The fixed end of each scissor arm in a 3 t lifting cart swings on a pin between two lugs. The lugs are 15 mm thick and 29 mm apart, bored to 40.2 mm; between them runs the arm's lined bush, 40 mm in bore and 26 mm long. A flat keeper, 8 mm thick, is screwed to the outer face of one lug and reaches 5 mm into the pin's outline, to stop it from turning or sliding. With the whole load at one end of the deck, a pin carries 13 kN while the arm swings through 20 degrees. The pin must come out toward the keeper's side for service. 96 a year.

Bush wear settles the surface, since strength is plentiful. At 13 kN the bush sees 13,000 / (40 x 26) = 12.5 MPa, and the pin bends to about 16 MPa between the lugs. A lined bush wants a smooth, hard-wearing partner, so the pin is 42CrMo4, turned and ground to 39.95 mm.

It is plain along its length, with no head, and slides out once the keeper is off. A milled slot takes the keeper: 9 mm wide for the 8 mm plate and 5.2 mm deep for its 5 mm reach, so the keeper neither clamps the pin nor lets it turn. The slot lies outside the lugs, where the pin carries no bending, with 6 mm of full section beyond it.

Two lugs, the gap, the keeper's slot, that end piece and 1 mm to spare past the far lug add up to 75 mm. Chamfers of 1 mm help the pin through the bush without scraping its lining.

The part in FreeCAD (millimetres):

```python
"""Pivot pin."""

import FreeCAD as App
import Part
from FreeCAD import Vector

RUN = 0.05
ARM_T = 25
PIN_D = 40
BUSH_WALL = 2
PLAY = 1  # on each side of the arm, in the keeper's slot, and past the far lug
GAP = ARM_T + BUSH_WALL + 2 * PLAY
LUG_T = 15
KEEPER = (80, 26, 8)
KEEPER_DEPTH = 5
PIN_TIP = 6
LEAD_IN = 1
PIVOT_PIN_L = 2 * LUG_T + GAP + KEEPER[2] + PIN_TIP + 2 * PLAY
KEEPER_SLOT, KEEPER_SLOT_DEPTH = KEEPER[2] + PLAY, KEEPER_DEPTH + 0.2


def kept_pin(d, length):
    """A plain pin along z, with the keeper's slot on +x near z = 0."""
    pin = Part.makeCylinder((d - RUN) / 2, length)
    pin = pin.makeChamfer(LEAD_IN, [e for e in pin.Edges if isinstance(e.Curve, Part.Circle)])
    slot = Part.makeBox(d, d, KEEPER_SLOT, Vector(d / 2 - KEEPER_SLOT_DEPTH, -d / 2, PIN_TIP))
    return pin.cut(slot)


def make_pivot_pin():
    return kept_pin(PIN_D, PIVOT_PIN_L)


result = make_pivot_pin()
Part.show(result)
```
